Top cover of the eight-sided collar round a camera column.

- Datum: the column's axis.
- The collar is 372 mm across its flats. In the middle of each side a level tab carries an M5 nut at 170 mm radius.
- The column's fixed tube passes through: 180 mm square with 7 mm corners. Front and back it has a strip 28 mm wide and 2 mm thick, with screw heads 2.2 mm high on it.
- For service the lid lifts straight up over tube and strips.
- People lean on it: 200 N at the edge of the opening.
- It is in plain view at hand height.
- 10 a year.

A flat octagon, 372 mm across flats to match the collar, is laser-cut from 10 mm 6061 and painted gloss black. A 3 mm chamfer, milled round the top, takes the edge off where hands rest.

The opening is 182 mm square, 1 mm clear of the tube on each side. Front and back it widens into a slot 36 mm wide that reaches 95.5 mm from the axis. Strip and screw heads reach 94.2 mm, so the lid can be lifted past them with 1.3 mm to spare.

Eight 5.5 mm holes on a 340 mm circle meet the nuts.

A hand at the opening's edge bends the plate over about 79 mm: 200 × 79 = 16 N m. On a 60 mm wide strip of it that is 16 MPa, so the lid needs no ribs.

CAD program (CadQuery, mm):

```python
"""Collar lid."""

import math

import cadquery as cq

CLEAR = {3: 3.4, 4: 4.5, 5: 5.5, 6: 6.6, 8: 9}
COLLAR_R = 186
LID_SCREW_D = 340
LID_T = 10
LID_CHAMFER = 3
OUTER_W = 180
OUTER_CORNER = 7
STRIP_W = 28
DECK_PLAY = 1


def octagon(r):
    """The corners of an octagon with flats at r, one of them facing +x."""
    corner_r = r / math.cos(math.pi / 8)
    angles = [math.radians(22.5 + 45 * k) for k in range(8)]
    return [(corner_r * math.cos(a), corner_r * math.sin(a)) for a in angles]


def slab(w, h, r, thickness):
    """A rounded rectangle, extruded along z."""
    return cq.Workplane("XY").rect(w, h).extrude(thickness).edges("|Z").fillet(r)


def column_opening(thickness):
    """The way for the outer tube with its two strips."""
    tube = slab(OUTER_W + 2 * DECK_PLAY, OUTER_W + 2 * DECK_PLAY, OUTER_CORNER + DECK_PLAY, thickness)
    strips = slab(STRIP_W + 8, OUTER_W + 11, 4, thickness)
    return tube.union(strips)


def make_collar_lid():
    return (
        cq.Workplane("XY")
        .polyline(octagon(COLLAR_R))
        .close()
        .extrude(LID_T)
        .faces(">Z")
        .edges()
        .chamfer(LID_CHAMFER)
        .cut(column_opening(LID_T))
        .faces(">Z")
        .workplane(origin=(0, 0, LID_T))
        .polarArray(LID_SCREW_D / 2, 0, 360, 8)
        .hole(CLEAR[5])
    )


result = make_collar_lid()
```
